Job: join an arm cuff to the lower end of a sliding rail, so that the cuff can be tilted, locked and stopped.

Datum: the rail's base face, at a point 20 mm in from its end, where the pivot stands.
- Rail: 12 mm wide, M3 screws through it at −37.5, −12.5 and +12.5 mm. Its block, 27 mm wide, passes under the part, 3 mm below the base face.
- Cuff: a fork with a 20.6 mm gap, held by a 6 mm shoulder screw with M5 thread from each side. A 4 mm lock screw crosses the fork 17 mm from the pivot.
- The cuff must tilt 20° one way and 25° the other, be stopped there, and lock at both ends and at 0.
- Two bridges under the cuff lie 20 to 55 mm from the pivot either way, and reach 4 mm past it toward the rail.
- At the end of travel, two 6 mm rubber sleeves, 18.5 mm apart, must be met 5 mm beyond the rail's end. They stand 3.5 to 10.5 mm below its base face.
- Load: 195 N across the rail, 56 mm beyond the pivot. 40 a year.

Pivot, lock, tilt stops and slide stop all have to keep their places to one another, so they are milled from one block of 7075, 20 mm wide to fit the fork.

The pivot stands 23 mm above the rail. At the ends of the tilt the cuff's bridges come down onto the foot, whose ends slope to meet them flat. At this height 3.5 and 4.1 mm of metal remain there; a pivot 4 mm lower would leave none at one end.

The lug tapers from a broad foot to a 10 mm eye with the M5 thread. Three 4.1 mm holes, 17 mm below the eye, take the lock screw at its three settings.

A 2 mm groove sits over the rail and keeps the part square. The load makes 195 × 79 mm = 15.4 N m of roll. Prising about the rail's edge, 6 mm out, that is about 860 N on each of three M3 screws.

A 6 mm thick hook reaches down past the rail's end and meets both sleeves.

CAD program (CadQuery, mm):

```python
"""Cuff carrier."""

import math
import cadquery as cq

CUFF_TILT = (-20, 25)  # the cuff's upper end, and its lower end, toward the rail; it locks at both ends and at 0
RAIL, RAIL_PITCH, RAIL_HOLES, RAIL_END = (190, 12, 8), 25, 8, 20  # MGN12; it slides with the cuff, and ends so far below the pivot
HOOK_OUT = 5
HOOK_DEPTH = 7.5
RAIL_GROOVE = 2
CLEVIS_ENDS, CLEVIS_W, CLEVIS_T, CLEVIS_LUG, CLEVIS_SCREWS, CLEVIS_HOLE_DEPTH = (-42, 31), 20, 5, (10, 34), 3, 7  # the lug's eye and foot
PIVOT_H = 18
PIVOT_THREAD = (5, 9.5)
LOCK_R = 17
LOCK_SCREW = (4, 35)
CUFF_GAP = 6
BRIDGE = (35, 10)


def sin(degrees):
    return math.sin(math.radians(degrees))


def cos(degrees):
    return math.cos(math.radians(degrees))


def polar(r, degrees):
    return r * cos(degrees), r * sin(degrees)


def holes(points, d, start, end, plane="XY"):
    """Plain holes along the plane's normal; threads are drawn at their major diameter."""
    return cq.Workplane(plane).workplane(offset=start).pushPoints(points).circle(d / 2).extrude(end - start)


def run(a, b):
    """The straight run from wheel a to wheel b, and its heading. A wheel is (x, y, radius); a positive radius turns left."""
    heading = math.degrees(math.atan2(b[1] - a[1], b[0] - a[0]) - math.asin((b[2] - a[2]) / math.dist(a[:2], b[:2])))
    return *[(x + r * sin(heading), y - r * cos(heading)) for x, y, r in (a, b)], heading


PIVOT = cq.Plane((0, 0, CLEVIS_T + PIVOT_H), (1, 0, 0), (0, -1, 0))  # in the cuff carrier
LOCK_HOLES, LOCK_BORE = [polar(LOCK_R, -90 - tilt) for tilt in (CUFF_TILT[0], 0, CUFF_TILT[1])], LOCK_SCREW[0] + 0.1
RAIL_PLACES = [(RAIL_PITCH * (k - (RAIL_HOLES - 1) / 2), 0) for k in range(RAIL_HOLES)]  # from the rail's middle
CARRIER_SCREWS = [(x + RAIL_END - RAIL[0] / 2, 0) for x, _ in RAIL_PLACES[-CLEVIS_SCREWS:]]


def hook_corners(end):
    """From the rail's base down round the hook that ends at x = end, as (x, z, corner radius)."""
    face = RAIL_END + HOOK_OUT
    return [(face, -RAIL_GROOVE, 2.2), (face, -HOOK_DEPTH, 0), (end, -HOOK_DEPTH, 1)]


def clevis_corners():
    """The carrier from the side, as (x, z, corner radius). The cuff's bridges meet its two sloping ends at the ends of the tilt."""
    (start, end), (eye, foot), pivot, under = CLEVIS_ENDS, CLEVIS_LUG, CLEVIS_T + PIVOT_H, BRIDGE[1] - CUFF_GAP
    slope = lambda x, tilt: (x, pivot - (under + x * sin(tilt)) / cos(tilt), 0)
    crest = lambda tilt: (((pivot - CLEVIS_T) * cos(tilt) - under) / sin(tilt), CLEVIS_T, 0)
    _, (x, z), _ = run((foot / 2, CLEVIS_T, 0), (0, pivot, eye / 2))
    apex = z + x * (z - CLEVIS_T) / (foot / 2 - x)
    return [(start, -RAIL_GROOVE, 0), *hook_corners(end), slope(end, CUFF_TILT[1]), crest(CUFF_TILT[1]), (foot / 2, CLEVIS_T, 4.5), (0, apex, eye / 2), (-foot / 2, CLEVIS_T, 4.5),
            crest(CUFF_TILT[0]), slope(start, CUFF_TILT[0])]


def rail_groove(start):
    """It sits over the rail's base, from x = start to the rail's end."""
    length = RAIL_END - start + 7
    return (
        cq.Workplane("XY")
        .box(length, RAIL[1] + 0.1, RAIL_GROOVE + 1)
        .edges("|Z")
        .fillet(2.2)
        .translate((RAIL_END + 2.3 - length / 2, 0, -(RAIL_GROOVE + 1) / 2))
    )


corners = clevis_corners()
part = cq.Workplane("XZ").polyline([c[:2] for c in corners]).close().extrude(CLEVIS_W / 2, both=True)
for x, z, r in corners:
    if r:
        part = part.edges(cq.selectors.NearestToPointSelector((x, 0, z))).fillet(r)

result = (
    part.cut(rail_groove(CLEVIS_ENDS[0]))
    .cut(holes([(0, 0)], PIVOT_THREAD[0], -CLEVIS_W, CLEVIS_W, PIVOT))
    .cut(holes(LOCK_HOLES, LOCK_BORE, -CLEVIS_W, CLEVIS_W, PIVOT))
    .cut(holes(CARRIER_SCREWS, 3, 0, CLEVIS_HOLE_DEPTH))
)
```
